This part carries a lifting handle out from the frame of an underwater drone. The datum is the middle of the grip's width on the part's own axis, with x outboard.

- Frame: an upright aluminium plate, 7.94 thick, whose face lies 6 mm aft of the axis and ends at x −45. Two M6 screws of A4 stainless, set in jointing compound, come through it from aft, at x −72 and −53, on the axis's height.
- Shell: two pieces that part at the axis's height and close round the part. It passes a 13.4 mm hole in the flank near x −38, half in each piece, and must not touch it.
- Grip: nylon, moulded over the outer end. At the datum it spans x −9 to 10 and is 18 high; its collar reaches in to x −20. It runs from 38 ahead of the datum to 73 aft, and the middle of its four finger hollows lies 21 aft.

The load is 180 N upward in the middle of the hand, 21 mm aft of the datum. The grip must neither turn nor pull off. Sea water, 600 a year.

The stem is a cantilever in salt water with a flat seat at one end. I turn it from 6061-T6 bar and hard anodise it, which matches the aluminium frame.

Through the shell it is 11.6 mm across, leaving 0.9 mm all round. The worst bending is where that diameter meets the root, 43 mm inboard of the load: 180 × 43 = 7.7 N·m, or 50 MPa against a yield of 276.

The root grows to 16 mm so that it can take M6 threads. A flat milled 6 mm from the axis beds on the plate, which stops it turning, and leaves 14 mm of metal to tap through. Outboard the stem tapers to a 9.6 mm neck, knurled for the nylon, with 4.2 mm of grip above and below it. At the neck's inner end the bending stress is 44 MPa. The hand also twists the stem, by 180 × 21 = 3.8 N·m. That adds 22 MPa of shear in the neck, for an equivalent stress of 58 MPa, the highest in the stem and about a fifth of yield. The tip stops at x 5.5, inside the grip.

CAD program (CadQuery, mm):

```python
"""Handle stem, drawn on its side: y is up and -z is aft. The neck gets a diamond knurl, not drawn, where the grip is moulded over it."""

import cadquery as cq

LIFT_THRUSTER = (110, 205)
HANDLE_AT = (215, 250)
STEM_D = 11.6
STEM_TAPER = (-32, -21)
NECK_D = 9.6
STEM_TIP = 5.5
ROOT_D, ROOT_SPAN, ROOT_HOLES = 16, (-78, -45), (-72, -53)  # the end of the stem that lies on the frame's plate
FOOT_X = 51
YOKE_Y = LIFT_THRUSTER[1] + FOOT_X

STEM_FLAT = HANDLE_AT[1] - YOKE_Y


def stem_profile():
    """x and radius, from the tip in the grip to the root."""
    (end, start), (thick, thin) = ROOT_SPAN, STEM_TAPER
    return [
        (STEM_TIP, NECK_D / 2 - 0.5),
        (STEM_TIP - 0.5, NECK_D / 2),
        (thin, NECK_D / 2),
        (thick, STEM_D / 2),
        (start + 2, STEM_D / 2),
        (start, ROOT_D / 2),
        (end, ROOT_D / 2),
    ]


stem = (
    cq.Workplane("XY")
    .polyline([(STEM_TIP, 0), *stem_profile(), (ROOT_SPAN[0], 0)])
    .close()
    .revolve(360, (0, 0, 0), (1, 0, 0))
)

flat = cq.Workplane("XY", origin=(ROOT_SPAN[0] - 1, 0, -9)).box(
    ROOT_SPAN[1] - ROOT_SPAN[0] + 4, 18, STEM_FLAT + 9, centered=(False, True, False)
)
holes = cq.Workplane("XY").pushPoints([(x, 0) for x in ROOT_HOLES]).circle(6 / 2).extrude(9, both=True)  # M6

result = stem.cut(flat).cut(holes)
```
